This is the first-stage chamber of an oil-sealed vane pump. Positions are (right, up) in mm from the shaft.
- Steel rotor, 71.95 across, 104.9 long, 1,400 rpm. Its two vanes slide out 18 mm. Gap at the top 0.025, end play 0.1.
- At least 333 cm³ a turn.
- Flat plates close both ends; only the rear one brings a seal. Gas enters at (40, 30) behind, through a 20 mm hole, and leaves at (−30, 32) in front.
- M6 tie rods at (±52, 51) and (±40, −49); 8 mm dowels at (−50.5, 36) and (28, −58.5). Oil crosses at (−8, −61).
- Surplus gas lifts a rubber flap, 50 × 17 mm, held by two M4 screws and kept under oil.
- A hood stands on top, 58 up, from 38 mm ahead of the rear face. Its M4 screw is at 31 mm, 9 left. Its oil drains rearward at (10, 58).
- 0.14 MPa, 12 to 80 °C.
- 3,000 a year.

The small gaps must survive heating to 80 °C, so the stator is sand-cast iron, which grows almost as the steel rotor does. Aluminium would add 105 × 0.0000115 × 60 = 0.07 mm to the 0.1 mm end play.

The bore is 90 mm, centred 9 mm below the shaft. At the top, 45 − 9 − 35.975 leaves 0.025 mm; at the bottom the vanes get their 18 mm. A cell of about 1,830 mm² is cut off twice a turn: 1,830 × 105 × 2 = 384 cm³.

The bore runs right through, so both ends can be surface-ground. Their distance, 105 mm, sets the end play without adjustment. Beside the inlet port the side wall is down to 8 mm and sees about 0.14 × 50 / 8 = 0.9 MPa.

Slots lead from the plates' holes into the bore. A small one beside the outlet frees oil trapped ahead of the top gap. The flap lies in a well 7 mm deep, which holds oil over it. A groove in the front face takes an O-ring round bore, ports and oil hole; another on top drains the hood.

The part in CadQuery (millimetres):

```python
"""HV stator."""

from math import acos, atan2, cos, degrees, hypot, radians, sin
import cadquery as cq

SAND_DRAFT = 1
UP = (0, 1, 0)
RIGHT = (1, 0, 0)
SIDES = (-1, 1)
JOINT_ROOM = 1.5
JOINT_GROOVE = 2.6
BOX_L = 201
BED = -46
BORE = 90
ECC = 9
DRIVE_T = 22
HV_L = 105
STACK_W = 118
STACK_TOP = 58
STACK_LOW = -71
STACK_R = 50
TIES = [(s * x, v) for x, v in ((52, 51), (40, -49)) for s in SIDES]
DOWELS = [(-50.5, 36), (28, -58.5)]  # uneven, so that no plate goes on the wrong way round
STAGE_DOWEL_D = 8
INTAKE = (40, 30)
DISCHARGE = (-30, 32)
GALLERY = (-8, -61)
STAGE_TRACK = [((0, -ECC), 49.5), (INTAKE, 14), (DISCHARGE, 12), ((0, -ECC), 49.5), (GALLERY, 5)]  # arcs of a stage's O-ring, anticlockwise
WELL_X, WELL_L, WELL_W, WELL_R, WELL_V, EXHAUST_X, FLAP_SCREWS = -9, 54, 20, 4.5, 51, -24, (-3, 7)
OIL_WAY_X, OIL_WAY_W, OIL_WAY_H, OIL_WAY_L = 10, 6, 3, 37  # oil from under the baffle runs back to the shaft seals
ESCAPE, ESCAPE_W, ESCAPE_L = [(-22, 30), (-8, 35)], 4, 12  # lets oil out ahead of the top seal
BAFFLE_Y = 124
BAFFLE_SCREW = 70
Y_HOUSING = BOX_L
Y_DRIVE = Y_HOUSING - BED
Y_HV = Y_DRIVE - DRIVE_T


def core_size(d, pitch):
    """The tap drill, to a tenth."""
    return round(d - pitch + 0.001, 1)


def level(w):
    return cq.Workplane("XY", origin=(0, 0, w))


def deck(v):
    """The level plane at height v, looking up; its y runs to the rear."""
    return cq.Workplane(cq.Plane(origin=(0, v, 0), xDir=RIGHT, normal=UP))


def slot(plane, a, b, width):
    dx, dy = b[0] - a[0], b[1] - a[1]
    return plane.center((a[0] + b[0]) / 2, (a[1] + b[1]) / 2).slot2D(hypot(dx, dy) + width, width, degrees(atan2(dy, dx)))


def tapped(plane, points, d, pitch, depth, thread):
    core = plane.pushPoints(points).circle(core_size(d, pitch) / 2).extrude(-depth)
    return core.union(plane.pushPoints(points).circle(d / 2).extrude(-thread))


def stage_track(plane, grow=0):
    """What a stage's O-ring encloses: it lies like a belt round bore, ports and oil gallery."""
    ahead = STAGE_TRACK[1:] + STAGE_TRACK[:1]
    leaves = [
        degrees(atan2(b[1] - a[1], b[0] - a[0]) - acos((r - s) / hypot(b[0] - a[0], b[1] - a[1])))
        for (a, r), (b, s) in zip(STAGE_TRACK, ahead)
    ]

    def on_arc(i, angle):
        (x, y), r = STAGE_TRACK[i]
        return (x + (r + grow) * cos(radians(angle)), y + (r + grow) * sin(radians(angle)))

    track = plane.moveTo(*on_arc(-1, leaves[-1]))
    for i in range(len(STAGE_TRACK)):
        start = leaves[i - 1]
        sweep = (leaves[i] - start) % 360
        track = track.lineTo(*on_arc(i, start)).threePointArc(on_arc(i, start + sweep / 2), on_arc(i, leaves[i]))
    return track.close()


def port_end(at):
    """Where a port's centre line, aimed at the middle of the bore, ends inside it."""
    reach = (BORE / 2 - 3) / hypot(at[0], at[1] + ECC)
    return (at[0] * reach, -ECC + (at[1] + ECC) * reach)


# The outline of plates and stators, drafted both ways from the middle
body = (
    level(HV_L / 2)
    .moveTo(STACK_W / 2, STACK_TOP + 2.5)
    .lineTo(-STACK_W / 2, STACK_TOP + 2.5)
    .lineTo(-STACK_W / 2, STACK_LOW + STACK_R)
    .tangentArcPoint((-STACK_W / 2 + STACK_R, STACK_LOW), relative=False)
    .lineTo(STACK_W / 2 - STACK_R, STACK_LOW)
    .tangentArcPoint((STACK_W / 2, STACK_LOW + STACK_R), relative=False)
    .close()
    .extrude(HV_L / 2, taper=SAND_DRAFT)
    .mirror("XY", (0, 0, HV_L / 2), union=True)
    .cut(deck(STACK_TOP).rect(2 * STACK_W, 4 * HV_L).extrude(10))
)

# inlet port, discharge port
for at, w, width, depth in ((INTAKE, 0, 20, 30), (DISCHARGE, HV_L, 16, 24)):
    body = body.cut(slot(level(w), port_end(at), at, width).extrude(depth, both=True))

body = body.cut(slot(level(HV_L), *ESCAPE, ESCAPE_W).extrude(-ESCAPE_L))

groove = (
    stage_track(level(HV_L), JOINT_GROOVE / 2)
    .extrude(-JOINT_ROOM)
    .cut(stage_track(level(HV_L), -JOINT_GROOVE / 2).extrude(-JOINT_ROOM))
)
body = body.cut(groove)

# the well keeps the flap under oil
well = (
    deck(WELL_V)
    .center(WELL_X, -HV_L / 2)
    .rect(WELL_L, WELL_W)
    .extrude(STACK_TOP - WELL_V)
    .edges("|Y")
    .fillet(WELL_R)
)
body = body.cut(well)

# tie rods, oil gallery, dowels, stator bore
body = (
    body.cut(level(0).pushPoints(TIES).circle(6.6 / 2).extrude(HV_L))
    .cut(level(0).pushPoints([GALLERY]).circle(5 / 2).extrude(HV_L))
    .cut(level(0).pushPoints(DOWELS).circle(STAGE_DOWEL_D / 2).extrude(9))
    .cut(level(HV_L).pushPoints(DOWELS).circle(STAGE_DOWEL_D / 2).extrude(-9))
    .cut(level(0).pushPoints([(0, -ECC)]).circle(BORE / 2).extrude(HV_L))
)

# exhaust port, flap screws, baffle screw
body = (
    body.cut(deck(WELL_V).pushPoints([(EXHAUST_X, -HV_L / 2)]).circle(10 / 2).extrude(-27))
    .cut(tapped(deck(WELL_V), [(x, -HV_L / 2) for x in FLAP_SCREWS], 4, 0.7, 10.5, 8.5))
    .cut(tapped(deck(STACK_TOP), [(WELL_X, -(Y_HV - BAFFLE_Y - BAFFLE_SCREW))], 4, 0.7, 12.5, 10.5))
)

body = body.cut(slot(deck(STACK_TOP), (OIL_WAY_X, 0), (OIL_WAY_X, -OIL_WAY_L), OIL_WAY_W).extrude(-OIL_WAY_H))

result = body
```
